Design the moving beam of a gantry, 680 mm long between two end carriages. Two guide rails, 15 mm wide and 580 long, lie under it with their centre lines 40 mm apart and M4 screws every 60 mm; they must be straight and parallel. Take the rail seats and the middle of the beam as datum. Each end is held by two M8 screws, 20 mm up and 20 mm to either side, that reach 20 mm into the beam. A switch's flag, an M5 screw, stands out of the rear face 11 mm up and 279 mm left of the middle. The rails carry 10 kg, and sag should stay under 0.05 mm. The carriages leave 92 mm in width, and a sheet lies 52 mm above the seats. Quantity: 40 a year.

Stiffness at low mass calls for a closed box. I use extruded 6063, 80 wide and 45 high with 4 mm walls, sawn to length. Its I is about 380,000 mm⁴, so 100 N at mid-span bends it 0.025 mm.

Extrusions aren't straight enough for guides. The floor has 2 mm of stock, and both rail seats are milled, which leaves 6 mm. Between them stands a rib 25 mm wide and 2 high, and each rail is pushed against its flank, so the rails come out parallel without a gauge. The ends are milled in the same set-up, square to the seats.

Above each rail an 8 mm web rises to a round screw port. The web gives the M4 threads 11 mm of depth, more than the floor alone, and the port is tapped M8, 24 mm deep, for the end screws. An M5 thread through the rear wall takes the flag, and a nut on the outside locks it.

CAD program (CadQuery, mm):

```python
"""Bridge. Both rail seats, the rib that the rails lie against and both ends are milled in one set-up; +x is the rear, +y is up."""

import cadquery as cq

SIDES = (-1, 1)
PITCH = {3: 0.5, 4: 0.7, 5: 0.8, 6: 1.0, 8: 1.25, 10: 1.5}
CORE_D = 6.8
X_TRAVEL = 480
OVERRUN = 3
X_END = X_TRAVEL / 2 + OVERRUN
RAIL_W = 15
RAIL_PITCH = 60
X_RAIL_L = 580
BRIDGE_L = 680
BRIDGE_W = 80
BRIDGE_H = 45
BRIDGE_WALL, BRIDGE_FLOOR, BRIDGE_CORE_Z, BRIDGE_THREAD, X_RAIL_Y = 4, 6, 20, 24, 20
BRIDGE_RIB = (2 * X_RAIL_Y - RAIL_W, 2)  # stands between the milled rail seats
X_SWITCH_AT, FLAG_Z = (-36, 58), 11
FLAG_X = X_SWITCH_AT[0] - X_END
PORTS = [(s * X_RAIL_Y, BRIDGE_CORE_Z) for s in SIDES]


def tap(body, plane, d, depth, nx, ny, dx, dy):
    """Blind threads in a grid, with the tap drill three pitches deeper."""
    grid = plane.rarray(dx, dy, nx, ny)
    thread = grid.circle(d / 2).extrude(-depth)
    core = grid.circle(round(d - PITCH[d], 1) / 2).extrude(-(depth + 3 * PITCH[d]), combine=False)
    return body.cut(thread).cut(core)


def bridge_profile():
    """A closed box with two screw ports, which stand on ribs over the X rails."""
    cavity = (
        cq.Workplane("XY", origin=(0, BRIDGE_FLOOR, 0))
        .box(BRIDGE_W - 2 * BRIDGE_WALL, BRIDGE_H - BRIDGE_FLOOR - BRIDGE_WALL, BRIDGE_L, centered=(True, False, True))
        .edges("|Z")
        .fillet(2)
    )
    ribs = (
        cq.Workplane("XY")
        .pushPoints([(s * X_RAIL_Y, BRIDGE_CORE_Z / 2) for s in SIDES])
        .rect(2 * BRIDGE_WALL, BRIDGE_CORE_Z)
        .extrude(BRIDGE_L / 2, both=True)
    )
    ports = cq.Workplane("XY").pushPoints(PORTS).circle(CORE_D / 2 + BRIDGE_WALL).extrude(BRIDGE_L / 2, both=True)
    cores = cq.Workplane("XY").pushPoints(PORTS).circle(CORE_D / 2).extrude(BRIDGE_L / 2, both=True)
    return (
        cq.Workplane("XY")
        .box(BRIDGE_W, BRIDGE_H, BRIDGE_L, centered=(True, False, True))
        .edges("|Z and >Y")
        .fillet(2)
        .cut(cavity)
        .union(ribs)
        .union(ports)
        .cut(cores)
    )


rib = cq.Workplane("XY", origin=(0, -BRIDGE_RIB[1], 0)).box(*BRIDGE_RIB, BRIDGE_L, centered=(True, False, True))
bridge = bridge_profile().union(rib)

for s in SIDES:
    bridge = bridge.cut(
        cq.Workplane("XY", origin=(0, 0, s * BRIDGE_L / 2)).pushPoints(PORTS).circle(8 / 2).extrude(-s * BRIDGE_THREAD)
    )

bridge = tap(bridge, cq.Workplane("XZ"), 4, 11, 2, int(X_RAIL_L // RAIL_PITCH) + 1, 2 * X_RAIL_Y, RAIL_PITCH)
bridge = bridge.cut(
    cq.Workplane("YZ", origin=(BRIDGE_W / 2, FLAG_Z, FLAG_X)).circle(5 / 2).extrude(-BRIDGE_WALL)
)

result = bridge
```
